The switches of our robot stand on a step let into the rounded shoulder of its tail panel. The step is open at both ends. Design the piece that closes an end; the same piece should fit left and right. That makes 600 a year.

Look at the step from its end, with the inner corner between floor and back wall as origin, u along the floor toward the tail and v up the wall. The floor runs to u = 106, the wall to v = 74. Both are 2.28 mm sheet lying outside those faces, joined by a bend. The tail panel's inner face is an arc of 147.7 mm radius about u = -23, v = -72. It passes over the step's end, and your piece must meet it from inside.

There is no load but knocks and the washing lance. Water must not get past it to the wiring below. The step can be seen, so it should look tidy.

Nothing loads this piece, so it only has to close the gap and weld well. I use the same 2.28 mm sheet as its neighbours, in stainless steel 304, because equal thicknesses weld with less risk of burning through. It is laser-cut and stays flat, so one piece serves both ends.

Its curved edge has the panel's inside radius, 147.7 mm, and lies against the skin from below. The seam there can be closed all along.

The two straight edges run 6.8 mm past the faces of floor and wall. The step's own sheet takes up 2.3 mm of that, which leaves a land of 4.6 mm outside it for the weld on the hidden side. The corner between them is rounded to 6.8 mm, to follow the bend of the step.

The model, in CadQuery:

```python
"""Step cheek, drawn where it sits along the robot: y runs toward the tail, z up, and x = 0 is the middle of the sheet.
The brief's origin lies at y = 1779.3, z = 599.6, and its u falls 5 degrees below y toward the tail."""

import math
import cadquery as cq


def sin(angle):
    return math.sin(math.radians(angle))


def cos(angle):
    return math.cos(math.radians(angle))


def tan(angle):
    return math.tan(math.radians(angle))


def step(start, angle, along, left=0):
    """The point that lies so far along a heading from start, and so far to the left of it."""
    return (start[0] + along * cos(angle) - left * sin(angle), start[1] + along * sin(angle) + left * cos(angle))


def heading(start, end):
    return math.degrees(math.atan2(end[1] - start[1], end[0] - start[0]))


T_SKIN = 2.28
LENGTH, NOSE_TOP, TOP_SLOPE, SKIN_R = 1900, 636, 1.45, 150


def top_z(y):
    return NOSE_TOP + y * tan(TOP_SLOPE)


NICHE_ANGLES = (24, 76)
NICHE_FALL = 5


def under_top(y, drop):
    return (y, top_z(y) - drop / cos(TOP_SLOPE))


SHOULDER = under_top(LENGTH - SKIN_R, SKIN_R)  # the middle of the tail's rounding
NICHE_SILL, NICHE_HEAD = [step(SHOULDER, angle, SKIN_R - T_SKIN) for angle in NICHE_ANGLES]
NICHE_DEPTH = math.dist(NICHE_SILL, NICHE_HEAD) * cos(180 - NICHE_FALL - heading(NICHE_SILL, NICHE_HEAD))
NICHE_CORNER = step(NICHE_SILL, -NICHE_FALL, -NICHE_DEPTH)


def make_step_cheek():  # closes each end of the switch step
    land = 3 * T_SKIN
    corner = step(NICHE_CORNER, -NICHE_FALL, -land, -land)
    plane = cq.Plane(origin=(0, *corner), xDir=(0, cos(NICHE_FALL), -sin(NICHE_FALL)), normal=(1, 0, 0))
    rounding = cq.Workplane("YZ").center(*SHOULDER).circle(SKIN_R - T_SKIN).extrude(T_SKIN / 2, both=True)
    return (
        cq.Workplane(plane)
        .rect(SKIN_R, SKIN_R, centered=False)
        .extrude(T_SKIN / 2, both=True)
        .edges("|X")
        .fillet(land)
        .intersect(rounding, clean=True)
    )


result = make_step_cheek()
```
